Please work out the winding for one tooth of a twelve-slot, ten-pole servo motor. Four coils in series make a phase, and the phases form a star.

The drive gives 5.2 A rms continuous, for which we want 4.77 N m, and 200 V between lines at 3,000 rpm. Take a gap field of 1.05 T, a mean gap diameter of 72.6 mm, a 30 mm stack and a winding factor of 0.933.

With x measured from the motor axis, the insulated tooth is 11.5 mm wide and free from x 39.65 to 52.25. Its moulded ends stand 3.5 mm past the stack, with 1 mm shoulders. Neighbouring coils meet on planes 15° either side of the tooth's centreline; leave 0.3 mm there for film. Both ends finish at the rear, against 1 mm pins at x 54.8, y 0.98 and -10.54. 240,000 coils a year.

Turns are bounded from both sides. With 54 per coil, 1.5 × 0.933 × 216 × 1.05 T × 72.6 mm × 30 mm × 7.35 A gives 5.1 N m, and the back-EMF between lines at 3,000 rpm is 177 V. Fewer than 51 turns miss the torque; more than 60 pass 200 V even without current. At 5.2 A the hot wire's 0.9 Ω per phase and the inductance add to the back-EMF, so the real ceiling is lower: 54 turns keep within 200 V as long as a phase has less than 5 mH. Measure that on the first wound stator, and add no turns before.

The wire is 0.9 mm enamelled copper, 0.97 mm over its enamel, laid at 1.05 mm pitch by a CNC winder. It carries 5.2 A on 0.64 mm², 8.2 A/mm², so the coil is varnished to pass its heat to the tooth.

There are six layers: four of 11 turns and two of 5. The slot narrows toward the axis, and full outer layers would run into the next coil. An even number of layers brings the wire back to the yoke, where both ends leave. The step from turn to turn is made across the front end of the tooth, so the wires lie straight in the slot.

The model, in CadQuery:

```python
"""Coil."""

import math
import cadquery as cq

SHEET = 0.5
SHEETS = 60
STACK_L = SHEET * SHEETS
YOKE_X = 52.5
TOOTH_W = 11
LINER_T = 0.25
BRIDGE_T, BRIDGE_R = 3.5, 1  # the insulator over the tooth's end
WIRE_D, ENAMEL = 0.9, 0.035  # grade 2 winding wire, drawn over its enamel
WIRE_PITCH = 1.05
LAYER_PAIRS = (11, 11, 5)  # turns in each layer, out and back: 54 in all
WIRE_R = 1.5  # tightest bend
JOGGLE = 15  # slant of the wire where it steps to the next turn
TAIL_X = 55.6  # where both ends of the coil are cut off
COIL_X = YOKE_X - LINER_T
COIL_Y = TOOTH_W / 2 + LINER_T


def polar(radius, degrees):
    return radius * math.cos(math.radians(degrees)), radius * math.sin(math.radians(degrees))


COIL_START = (TAIL_X, 0, -STACK_L / 2 - BRIDGE_T - WIRE_PITCH / 2)
COIL_TAIL = TAIL_X - COIL_X + WIRE_PITCH / 2 - WIRE_R


def winding():
    """The wire from its start, as (straight run, twist, angle and radius of a bend).

    It joggles along the tooth at the front end, and climbs to the next layer at the rear end.
    """
    side, end = STACK_L + 2 * (BRIDGE_T - BRIDGE_R), 2 * (COIL_Y - BRIDGE_R)
    first, easy = BRIDGE_R + WIRE_PITCH / 2, WIRE_PITCH / 2 / (1 - math.cos(math.radians(JOGGLE)))
    lead = end / 2 - easy * math.sin(math.radians(JOGGLE))
    moves = [(COIL_TAIL, 0, 90, WIRE_R), (end / 2 - WIRE_R, -90, 90, first)]
    for layer in range(2 * len(LAYER_PAIRS)):
        radius, twist, turns = first + layer * WIRE_PITCH, 90 if layer % 2 else -90, LAYER_PAIRS[layer // 2]
        for turn in range(turns):
            moves += [(side, 0, 90, radius), (lead, twist, JOGGLE, easy), (0, 180, JOGGLE, easy), (lead, twist, 90, radius),
                      (side, 0, 90, radius), (end + WIRE_PITCH * (turn == turns - 1), 0, 90, radius)]
    return moves[:-2] + [(side + BRIDGE_R, 90, 90, WIRE_R)]


at, ahead, inward = cq.Vector(COIL_START), cq.Vector(-1, 0, 0), cq.Vector(0, 1, 0)
edges = []
for run, twist, angle, radius in winding():
    corner = at + ahead * run
    cos, sin = polar(1, twist)
    inward = inward * cos + ahead.cross(inward) * sin
    if run:
        edges.append(cq.Edge.makeLine(at, corner))
    cos, sin = polar(1, angle)
    at = corner + (ahead * sin + inward * (1 - cos)) * radius
    edges.append(cq.Edge.makeTangentArc(corner, ahead, at))
    ahead, inward = ahead * cos + inward * sin, inward * cos - ahead * sin
edges.append(cq.Edge.makeLine(at, at + ahead * COIL_TAIL))
path = cq.Wire.assembleEdges(edges)

result = (
    cq.Workplane(cq.Plane(origin=COIL_START, xDir=(0, 1, 0), normal=(-1, 0, 0)))
    .circle(WIRE_D / 2 + ENAMEL)
    .sweep(cq.Workplane(obj=path), transition="transformed")
)
```
